- Carries the large drum and small gear of a hand-cranked carder, and takes the crank.
- Datum: inner face of the front frame; positive toward the rear.
- Bearings with 10 mm bores at −5 to 0 and 120 to 125.
- Gear at 4 to 24 and drum at 24 to 116. Both are PETG, have hexagonal bores 11.92 mm across flats and must not slip or creep along the shaft.
- Loose spacers with 10.2 mm bores fill the gaps between these and the bearings, and need a shoulder to stand against.
- The crank's steel bush, 8 mm square inside, sits from −14 to −30.5. It is clamped against the shaft by an M4 × 12 screw with 2.2 mm of washers.
- Worst load: 100 N on the grip, 80 mm off the axis and centred at −82.5.
- Dry rooms, some wool grease.
- 300 a year.

The hexagonal bores ask for a hexagonal shaft, and 12 mm bar comes that way from stock. The flats stay as drawn, so only the ends need machining. In the 11.92 mm bores a full-size bar is a press fit, which holds gear and drum in place. Drawn bar may be up to 0.11 mm under, so it has to be gauged first.

The hexagon is 112 mm long; its end faces are the shoulders for the spacers. A 10 mm journal is turned on each end, 34 mm at the front and 12 mm at the rear. The front one carries a milled square, 7.9 mm and 16 mm long. The bush is 0.5 mm longer than that, so the screw clamps it on the square's shoulder and not on the shaft's end. The M4 thread is 13 mm deep.

The square's root is the weak point. Bending is 100 N × 68 mm on about 75 mm³, or 91 MPa; torsion from 8 N m adds about 78 MPa. Together that is some 165 MPa, comfortable for C45. The shaft is blackened against rust.

The part in OpenSCAD (millimetres):

```openscad
// Main shaft. The hexagon's front end is z = 0, and z counts toward the front; the front frame's inner face is z = 4.

$fn = 96;

BASE_W = 120;
FRAME_T = 8;
BEARING_ID = 10;
PLAY = 0.1;
HEX_AF = 12;
SQUARE_AF = 8;  // drive square DIN 79, for the crank
SQUARE_L = 16;
SIDE_GAP = 4;
CHAMFER = 0.5;
END_THREAD = 4;
END_TAP_DEEP = 13;
TAP_ROOM = 2.5;
TAP_PITCH = 0.7;
INSIDE = BASE_W / 2;
OUTSIDE = BASE_W / 2 + FRAME_T;
GEAR_Y = SIDE_GAP - INSIDE;
HEX_L = BASE_W - 2 * SIDE_GAP;
CRANK_GAP = 4;
HUB_FLOOR = 2;
CRANK_Y = -OUTSIDE - CRANK_GAP;
FRONT_JOURNAL = GEAR_Y - CRANK_Y + HUB_FLOOR + SQUARE_L;
REAR_JOURNAL = SIDE_GAP + FRAME_T;

eps = 0.01;

module journals() {
    r = BEARING_ID / 2;
    rear = -HEX_L - REAR_JOURNAL;
    rotate_extrude()
        polygon([
            [0, rear],
            [r - CHAMFER, rear],
            [r, rear + CHAMFER],
            [r, FRONT_JOURNAL - CHAMFER],
            [r - CHAMFER, FRONT_JOURNAL],
            [0, FRONT_JOURNAL]
        ]);
}

module around_square() {
    translate([0, 0, FRONT_JOURNAL - SQUARE_L])
        linear_extrude(SQUARE_L + eps)
            difference() {
                circle(r = BEARING_ID);
                square(SQUARE_AF - PLAY, center = true);
            }
}

module end_tap() {
    translate([0, 0, FRONT_JOURNAL - END_TAP_DEEP])
        cylinder(d = END_THREAD, h = END_TAP_DEEP + eps);
    translate([0, 0, FRONT_JOURNAL - END_TAP_DEEP - TAP_ROOM])
        cylinder(d = END_THREAD - TAP_PITCH, h = END_TAP_DEEP + TAP_ROOM + eps);
}

module shaft() {
    difference() {
        union() {
            translate([0, 0, -HEX_L])
                cylinder(d = HEX_AF / cos(30), h = HEX_L, $fn = 6);
            journals();
        }
        around_square();
        end_tap();
    }
}

shaft();
```
